A tall 40 kg indoor robot stands on wheels set in a diamond, so a push over a diagonal can tip it. At each corner a leg must catch it, and also back up the thin plastic skirt against kicks.

Requirements:
- It hangs from the base plate, whose underside is 125 mm above the floor. Two M5 screws come down through the plate, 20 mm apart side by side and 24 mm inward of the leg's outer face.
- Its lowest point is 10 to 15 mm above the floor, to pass 8 mm thresholds.
- Caught load: 400 N upward, anywhere on the part that lands. It must slide, not dig in.
- A bought rubber stop, 25 mm across and 30 mm high with an M4 screw, stands on the leg's outer face 50 mm above the floor and reaches the skirt.
- Indoor floors, wet mopping.

The leg is a strip of 4.76 mm mild steel, 36 mm wide, laser-cut and bent twice into a C. The top flange bolts under the plate, the upright faces the skirt, and the toe turns inward as a skid. The rounded bend meets the floor first, so it slides.

The skid is 13 mm above the floor, which leaves 5 mm over a threshold.

The worst landing is on the toe's far end, 32 mm from the outer face. There 400 N acts about 30 mm from the middle of the upright: 12 N m. At the rubber stop's M4 hole that bends (36 − 4) × 4.76²/6 = 121 mm³ to 99 MPa. Sliding outward adds drag: at a friction of 0.4, 160 N pulls 102 mm below the upper bend, which is 16 N m more. There 28 N m bends the full 36 × 4.76²/6 = 136 mm³ to 206 MPa, the highest stress in the leg. The steel yields at 235, so the leg holds, but with little to spare: at a friction of about 0.5 it would begin to yield.

Both M5 holes are tapped in the flange, so the screws go in from above with no nuts to hold. An M4 thread 75 mm below the plate takes the rubber stop. Corners are rounded 4 mm, and powder coating keeps mop water off the steel.

The part in build123d (millimetres):

```python
"""Corner leg. It hangs under the base plate, backs the skirt's foot through a buffer, and its toe is a skid against tipping. z is down."""

import math
from build123d import *

WALL = 3
ROCKER_T = 4.76
ROCKER_BEND = 5
BASE_Z = 125
LEG_W = 36
LEG_FLANGE = 36
LEG_TOE = 32
SKID_Z = 13
LEG_HOLES = [(-10, 24), (10, 24)]
SKIRT_BUFFER_Z = 50


def shifted(line, by):
    """A line of corners moved to its left, with its corner radii about the same centres."""
    ways = [(Vector(*b[:2]) - Vector(*a[:2])).normalized() for a, b in zip(line, line[1:])]
    moved = []
    for (u, v, r), before, after in zip(line, ways[:1] + ways, ways + ways[-1:]):
        step = Vector(-before.Y - after.Y, before.X + after.X) * (by / (1 + before.dot(after)))
        moved.append((u + step.X, v + step.Y, r and r - by * math.copysign(1, before.cross(after).Z)))
    return moved


def rounded(corners):
    """A face through corners (u, v, radius)."""
    turns = []
    for before, (u, v, r), after in zip(corners[-1:] + corners, corners, corners[1:] + corners[:1]):
        at = Vector(u, v)
        a, b = (Vector(*before[:2]) - at).normalized(), (Vector(*after[:2]) - at).normalized()
        half = math.radians(a.get_angle(b)) / 2
        turns.append([at + a * r / math.tan(half), at + (a + b).normalized() * (r / math.sin(half) - r), at + b * r / math.tan(half)] if r else [at])
    with BuildLine(mode=Mode.PRIVATE) as outline:
        for turn, following in zip(turns, turns[1:] + turns[:1]):
            if len(turn) == 3:
                ThreePointArc(*turn)
            Line(turn[-1], following[0])
    face = Face(outline.wire())
    return face if face.normal_at().Z > 0 else -face


def strip(line, thickness):
    """The section of a sheet that lies on the left of a line."""
    return rounded(line + shifted(line, thickness)[::-1])


def bores(places, diameter, depth=4 * WALL):
    """Cutters for holes, each centred on its place."""
    cutter = Solid.make_cylinder(diameter / 2, depth, Plane.XY.offset(-depth / 2))
    return [(place if isinstance(place, Location) else Pos(*place)) * cutter for place in places]


def on_upright(bracket, up, x=0, lean=0):
    return bracket * Rot(X=lean) * Pos(x, 0, up) * Rot(X=90)


drop, outside = BASE_Z - SKID_Z, ROCKER_BEND + ROCKER_T
with BuildPart() as leg:
    extrude(Plane.YZ * strip([(LEG_TOE, drop, 0), (0, drop, outside), (0, 0, outside), (LEG_FLANGE, 0, 0)], ROCKER_T), LEG_W / 2, both=True)
    ends = leg.edges().filter_by(Axis.Z).group_by(Axis.Y)
    fillet(ends[-1] + ends[-2], 4)
    add(bores(LEG_HOLES, 5) + bores([on_upright(Pos(), BASE_Z - SKIRT_BUFFER_Z)], 4), mode=Mode.SUBTRACT)

result = leg.part
```
